An aileron servo lies inside a drone's left wing, under a cover in the lower skin. Its mount must fit between the skins.

Datum: the servo's shaft in the plane of its arm; x inboard, y aft, z down, mm.

- Servo case: x 5 to 40.5, y -7 to 23, z ±5. Lugs at (44, 8) and (24, 26.5). Its 17 long arm points down.
- Opening in the lower skin: x -12 to 50, y -10 to 32, corners 3. The cover's screws are at (45, -4.5) and (-6.5, 24).
- Lead socket, 9 x 5 x 9, at the inboard end.
- Local wing: chord 156, 13% thick, skins 0.7.
- A 12 mm spar passes 19 ahead of the shaft, 3.4° oblique. The skins creep along it with heat.
- The pushrod pulls with 0.8 N m / 17 mm = 47 N.
- 100 a year.

The mount has to fill a curved space between two thin skins and hold a servo squarely in it. Sintered nylon takes both skins' shapes, less 0.15 mm for epoxy, and forms every pocket at once.

It is a rim 4.5 mm wide round the opening. 2.5 mm lies under the skin and stiffens the cut edge; 2 mm stands inside, behind the cover's edge. Because the rim touches both skins, the pushrod's 47 N goes into the whole wing box.

The case is held by its lugs, and what stands beside it keeps 0.3 mm away. Posts 11 mm across stand at the lugs and at the cover's screws, with 1.7 mm pilot holes for 2.2 mm tapping screws. The lead's socket is bonded in an opening through the inboard rim.

At its outboard end the front rim comes close to the spar. There it is hollowed to stay 0.5 mm clear, so the frame can move with the skins.

The part in build123d (millimetres):

```python
"""Left servo frame."""

import functools
import math
from build123d import *

BOND = 0.15  # epoxy line
CENTRE_HALF, TIP_START = 150, 1420
ROOT_CHORD, TIP_CHORD = 200, 125
WING_FOIL = (0.13, 0.03)  # thickness and camber
EDGE = 0.9  # half thickness of a trailing edge
SKIN = 0.7
SPAR_Y, SPAR_Z = 40, 4.1
OUTER_SPAR = (12, 10, 720, 1415)
SERVO_PLUG = (9, 5, 9)
BAY_PLUG = (-47, 26.6, -1)
AILERON_X, AILERON_Z, AILERON_DROOP = 1050, 3.1, 4.3
FLAP_HALF = 300
FLAP_CHORD = 41
HINGE_RIB = 3
END_PLAY = 0.5
FLAP_MID = FLAP_HALF / 2 + HINGE_RIB / 4
SERVO = (-40.5, -5, -7, 23, 5)  # x, x, y, y, half thickness
SERVO_LUGS = [(-44, 8), (-24, 26.5)]
SERVO_BAY, BAY_LEDGE, COVER_SCREWS = (-50, 12, -10, 32, 3), 2.5, [(-45, -4.5), (6.5, 24)]
ARM = 17
LINK = 55
RUDDER_LINK = 72
TAIL_AT, TAIL_TILT = (0, 852, 39), 3  # the root's leading edge; the trailing edge stands higher
TAIL_CHORD = 190
RUDDER_Y = 934
RUDDER_HORN = -132
X = Vector(1, 0, 0)
Z = Vector(0, 0, 1)
SIDES = (1, -1)  # left, right


def cos(degrees):
    return math.cos(math.radians(degrees))


def box(x0, x1, y0, y1, z0, z1):
    return Solid.make_box(abs(x1 - x0), abs(y1 - y0), abs(z1 - z0), Plane((min(x0, x1), min(y0, y1), min(z0, z1))))


def rod(d, start, way, length):
    return Solid.make_cylinder(d / 2, length, Plane(start, z_dir=way))


def window(plane, a0, a1, b0, b1, corner, grow=0.0):
    """A rounded rectangle in a plane."""
    face = Face.make_rect(abs(a1 - a0) + 2 * grow, abs(b1 - b0) + 2 * grow)
    return plane * Pos((a0 + a1) / 2, (b0 + b1) / 2) * face.fillet_2d(corner + grow, face.vertices())


def prism(face, way, start, end):
    return Solid.extrude(face.translate(way * start), way * (end - start))


def join(*solids):
    for solid in solids:
        add(solid, clean=False)


def take(*solids):
    add(list(solids), mode=Mode.SUBTRACT, clean=False)


def keep(solid):
    add(solid, mode=Mode.INTERSECT, clean=False)


def foil_heights(y, chord, shape):
    """Top and bottom of a four-digit aerofoil, y behind its nose."""
    u, (thick, camber) = y / chord, shape
    half = 5 * thick * chord * (0.2969 * u**0.5 - 0.126 * u - 0.3516 * u**2 + 0.2843 * u**3 - 0.1036 * u**4) + EDGE * u
    middle = camber * chord * ((0.8 * u - u * u) / 0.16 if u < 0.4 else (0.2 + 0.8 * u - u * u) / 0.36)
    return middle + half, middle - half


def foil(x, nose, chord, shape, depth=0.0, upto=1.0, count=20):
    """The aerofoil at station x, depth under the outer face, as far back as that share of the chord."""
    sides = []
    for side, out in enumerate(SIDES):
        points = [Vector(x, nose + depth, 0)]
        for k in range(1, count + 1):
            y = (chord * upto - depth) * (1 - cos(144 * k / count)) / (1 - cos(144))
            z = foil_heights(y, chord, shape)[side]
            rise = (z - foil_heights(y - 0.01, chord, shape)[side]) / 0.01
            shift = out * depth / math.hypot(1, rise)
            points.append(Vector(x, nose + y + rise * shift * (k < count), z - shift))
        sides.append(points)
    return Wire([Edge.make_spline(sides[1][:0:-1] + sides[0], parameters=list(range(2 * count + 1))), Edge.make_line(sides[0][-1], sides[1][-1])])


def chord_at(x):
    return ROOT_CHORD + (TIP_CHORD - ROOT_CHORD) * (x - CENTRE_HALF) / (TIP_START - CENTRE_HALF)


@functools.cache
def panel(depth=0.0, upto=1.0, past=20):
    """The left outer wing panel, run on past both ends."""
    return Solid.make_loft([foil(x, 0, chord_at(x), WING_FOIL, depth, upto) for x in (CENTRE_HALF - past, TIP_START + past)], True)


TAPER = math.degrees(math.atan((ROOT_CHORD - TIP_CHORD) / (TIP_START - CENTRE_HALF)))
TAIL = Pos(TAIL_AT) * Rot(TAIL_TILT, 0, 0)
ELEVATOR = Pos(0, TAIL_CHORD - FLAP_CHORD, 0)  # in the tailplane's frame
RUDDER = Plane((0, RUDDER_Y, RUDDER_HORN), -Z, X).location


def hinge_line(side):
    """The middle of an aileron's hinge, square to it."""
    return Pos(side * AILERON_X, chord_at(AILERON_X) - FLAP_CHORD, 0) * Rot(0, 0, -side * TAPER)


def aileron(side):
    """An aileron's frame: x along its hinge, y aft, z toward the horn, which points down."""
    return hinge_line(side) * Pos(0, 0, AILERON_Z) * Rot(-AILERON_DROOP, 0, 0) * Rot(0, 180, 0)


def servo_place(horn, link, lean):
    """The servo's shaft, one pushrod ahead of the horn's eye."""
    return horn * Pos(0, 0, ARM) * Rot(-lean, 0, 0) * Pos(0, -link, -ARM)


LINKAGES = [
    (horn, servo_place(horn, link, lean), hand, link)
    for horn, hand, link, lean in (
        (aileron(1) * Pos(FLAP_MID, 0, 0), -1, LINK, 3),
        (aileron(-1) * Pos(-FLAP_MID, 0, 0), 1, LINK, 3),
        (TAIL * ELEVATOR * Pos(FLAP_MID, 0, 0), 1, LINK, 0),
        (RUDDER, 1, RUDDER_LINK, 2),
    )
]


def handed(hand):
    """From a bay that is drawn with the servo's case toward -x."""
    return lambda shape: shape if hand > 0 else shape.mirror(Plane.YZ)


def bay_block(grow):
    return prism(window(Plane.XY, *SERVO_BAY, grow), Z, -20, 20)


def bay_plug(hand):
    """The mouth of the socket in a bay's rim."""
    return Plane((hand * BAY_PLUG[0], *BAY_PLUG[1:]), Z, X * hand).location


def plug_pocket(play, z0, z1):
    wide, high = SERVO_PLUG[0] / 2 + play, SERVO_PLUG[1] / 2 + play
    return box(-wide, wide, -high, high, z0, z1)


def bay_room():
    """A bay inside its rim, less the posts that the screws go into."""
    return bay_block(-2).cut(*[rod(11, (x, y, -20), Z, 40) for x, y in SERVO_LUGS + COVER_SCREWS])


def bay_cuts():
    """Room for the servo, its arm, lugs and socket, and the pilot holes of its screws and its cover's."""
    x0, x1, y0, y1, half = SERVO
    cuts = [box(x0 - 0.3, x1, y0 - 0.3, y1 + 0.3, -half - 0.2, 20), box(x1 - 1, 2.5, -9.5, 10, -half - 0.2, 20), bay_plug(1) * plug_pocket(BOND, -20, 7)]
    cuts += [box(x - 4.2, x + 4.2, y - 4.2, y + 4.2, -1, 20) for x, y in SERVO_LUGS]
    return cuts + [rod(1.7, (x, y, -6.2), Z, 26) for x, y in SERVO_LUGS] + [rod(1.7, (x, y, -1), Z, 21) for x, y in COVER_SCREWS]


def servo_frame(seat, servo, hand, *clear):
    """Bonded between the skins, in the servo's own frame. clear: what slides past it."""
    flip = handed(hand)
    with BuildPart() as part:
        join(flip(bay_block(BAY_LEDGE)))
        take(flip(bay_room()))
        keep(servo.inverse() * seat)
        take(*map(flip, bay_cuts()), *[servo.inverse() * solid for solid in clear])
    return part.part


@functools.cache
def make_left_servo_frame():
    spar = rod(OUTER_SPAR[0] + 2 * END_PLAY, (0, SPAR_Y, SPAR_Z), X, TIP_START)
    return servo_frame(panel(SKIN + BOND), *LINKAGES[0][1:3], spar)


result = make_left_servo_frame()
```
